- One of the plates that part fresh from stale air in a counterflow heat exchanger, and pass the heat.
- Datum: the plate's centre. Outline: an octagon 452 × 226 mm with 45° slopes, corners at (±226, ±11.6) and (±124.6, ±113).
- 71 of these alternate with 70 extract plates at 2.5 mm pitch.
- On this plate's upper face fresh air enters over the upper right slope and leaves over the lower left. The other two slopes must be shut there.
- The extract plate beneath touches it along ribs at y ±22 and ±66, and along the upper right and lower left slopes.
- The level edges and the two noses are potted into strips afterwards.
- Up to 300 Pa between the streams; condensate; −5 to 20 °C.
- 284,000 a year.

At 284,000 a year a blanking and pressing tool pays, so spacers and seals are pressed into the plate itself. It is 0.2 mm aluminium 1050.

Five ribs, 44 mm apart, rise 2.3 mm and carry the next plate. They fall midway between the extract plate's ribs. Over a 44 mm span 300 Pa bows the foil by 0.3 mm at most, so the gap stays open. The ribs run level in the middle and bend at 45° towards the two open slopes, which spreads the air; they stop short of the edge.

The upper left and lower right slopes are raised as rims that lap 4 mm on the next plate, for a glued seam.

Rib and rim flanks are 7 mm wide for 2.3 mm of rise, so the metal stretches only about 5%.

CAD program (FreeCAD, mm):

```python
"""Supply plate."""

import math
import FreeCAD as App
import Part
from FreeCAD import Vector

T = 1  # sheet of the strips round the stack; the plate's edge lies this far inside the cell's outline
CELL_L = 454
CELL_H = 228
CELL_NOSE = 24
FOIL = 0.2
PITCH = 2.5
RIB_PITCH, RIB_KNEE, RIB_CREST, RIB_FLANK, SEAM = 44, 115, 2, 7, 4  # SEAM: the lap of one plate on the next


def cell_outline(inset=0):
    """Anticlockwise from the right nose's upper corner."""
    a, b, s = CELL_L / 2 - inset, CELL_H / 2 - inset, (CELL_L + CELL_NOSE) / 2 - inset * math.sqrt(2)
    half = [Vector(a, s - a, 0), Vector(s - b, b, 0), Vector(b - s, b, 0), Vector(-a, s - a, 0)]
    return half + [c * -1 for c in half]


def ridge(path, crest, z):
    """Rises from z along a path, as high as the gap between two plates."""
    up = Vector(0, 0, 1)
    ways = [(b - a).normalize() for a, b in zip(path, path[1:])]
    mitres = [up.cross((u + v) * (1 / (1 + u.dot(v)))) for u, v in zip(ways[:1] + ways, ways + ways[-1:])]

    def outline(w, height):
        line = [path[0] - ways[0] * w, *path[1:-1], path[-1] + ways[-1] * w]
        right = [c - m * w for c, m in zip(line, mitres)]
        left = [c + m * w for c, m in zip(line, mitres)]
        points = [Vector(c.x, c.y, height) for c in right + left[::-1]]
        return Part.makePolygon(points + points[:1])

    foot = outline(crest / 2 + RIB_FLANK, z)
    top = outline(crest / 2, z + PITCH - FOIL)
    return Part.makeLoft([foot, top], True, True)


def plate_form(hand, z):
    """What lies under a face of a supply (1) or extract (-1) plate."""
    corners, count = cell_outline(T), 5 if hand > 0 else 4
    ribs, reach = [], corners[0].x + corners[0].y - RIB_KNEE - 20
    for y in (RIB_PITCH * (i - (count - 1) / 2) for i in range(count)):
        left, right = [
            (Vector(s * RIB_KNEE, y, 0), Vector(s, s * hand, 0) * ((reach - s * hand * y) / 2)) for s in (-1, 1)
        ]
        ribs.append(ridge([left[0] + left[1], left[0], right[0], right[0] + right[1]], RIB_CREST, z))
    rims = [ridge(corners[i:i + 2], 2 * SEAM, z) for i in ((2, 6) if hand > 0 else (0, 4))]
    length, width = CELL_L + 80, CELL_H + 80
    form = Part.makeBox(length, width, z + 30, Vector(-length / 2, -width / 2, -30))
    return form.multiFuse(ribs + rims).removeSplitter()


hand = 1

# Ribs lead the air from one open face to the other and carry the next plate midway between its own.
# Two raised rims lap on that plate and shut the channel against the other stream
corners = cell_outline(T)
blank = Part.Face(Part.makePolygon(corners + corners[:1])).extrude(Vector(0, 0, PITCH))
result = blank.common(plate_form(hand, FOIL)).cut(plate_form(hand, 0)).removeSplitter()
Part.show(result)
```
